Where a servo's lead leaves the metal case, it needs protection from sharp bends, pulling and the edge of the hole.
- Lead: round, 3.4 mm. Its axis and the case's outer end face are the datum.
- Opening: 5 mm square about the axis, through a 1.3 mm wall. The case splits across it, so the piece can be laid in.
- Behind the wall: a pocket 9.4 mm wide and 5 mm high, with a circuit board's edge 2.4 mm in.
- The case's underside is 4.4 mm below the axis; stay above it.
- The servo goes into its frame tilted, lead first, so keep the outside under 10 mm long.
- Constant vibration, some oil and grease, -20 to +60 °C.
- 2,000 a year.

The piece has to bend with the lead, grip it and stand oil, which points to moulded NBR. The mould parts through the lead's axis, and a side pin forms the hole.

Outside, the body tapers over 7.2 mm from 7 x 6 mm to 5 x 5 mm, so it grows softer toward the tip and spreads the bend. Its root is larger than the opening and covers the edges.

The neck is 5.2 mm square in the 5 mm opening, and the bore is 3.2 mm on the 3.4 mm lead. Closing the case squeezes the 1 mm rubber wall to 0.8 mm, and that grips the lead and fills the gap. Behind the wall a flange, 7 mm wide and 1 mm thick, stops the relief from being pulled out and stays 1.4 mm from the board.

CAD program (CadQuery, mm):

```python
"""Strain relief. The origin lies on the lead's axis, in the case's end face."""

import cadquery as cq

LEAD_D = 3.4
RELIEF_L, RELIEF_ROOT, RELIEF_TIP, RELIEF_R = 7.2, (7, 6), (5, 5), 1.4
NOTCH = 5
WALL_T = 1.3
FLANGE_W = 7
FLANGE_T = 1
NECK_R = 0.6  # leads the neck into its notch
SQUEEZE = 0.2  # the relief's bore is that much under the lead, and its neck over the notch: a fifth of its wall

root = cq.Sketch().rect(*RELIEF_ROOT).vertices().fillet(RELIEF_R)
tip = cq.Sketch().rect(*RELIEF_TIP).vertices().fillet(RELIEF_R)
relief = (
    cq.Workplane("YZ")
    .placeSketch(root, tip.moved(cq.Location(cq.Vector(0, 0, -RELIEF_L))))
    .loft()
)

# neck and flange, trapped between the middle case and the cover
neck = (
    cq.Workplane("YZ")
    .rect(NOTCH + SQUEEZE, NOTCH + SQUEEZE)
    .extrude(WALL_T)
    .edges("|X")
    .fillet(NECK_R)
)
flange = cq.Workplane("XY", origin=(WALL_T, 0, 0)).box(
    FLANGE_T, FLANGE_W, NOTCH + SQUEEZE, centered=(False, True, True)
)
relief = relief.union(neck).union(flange)

result = relief.faces(">X").workplane(origin=(0, 0, 0)).hole(LEAD_D - SQUEEZE)
```
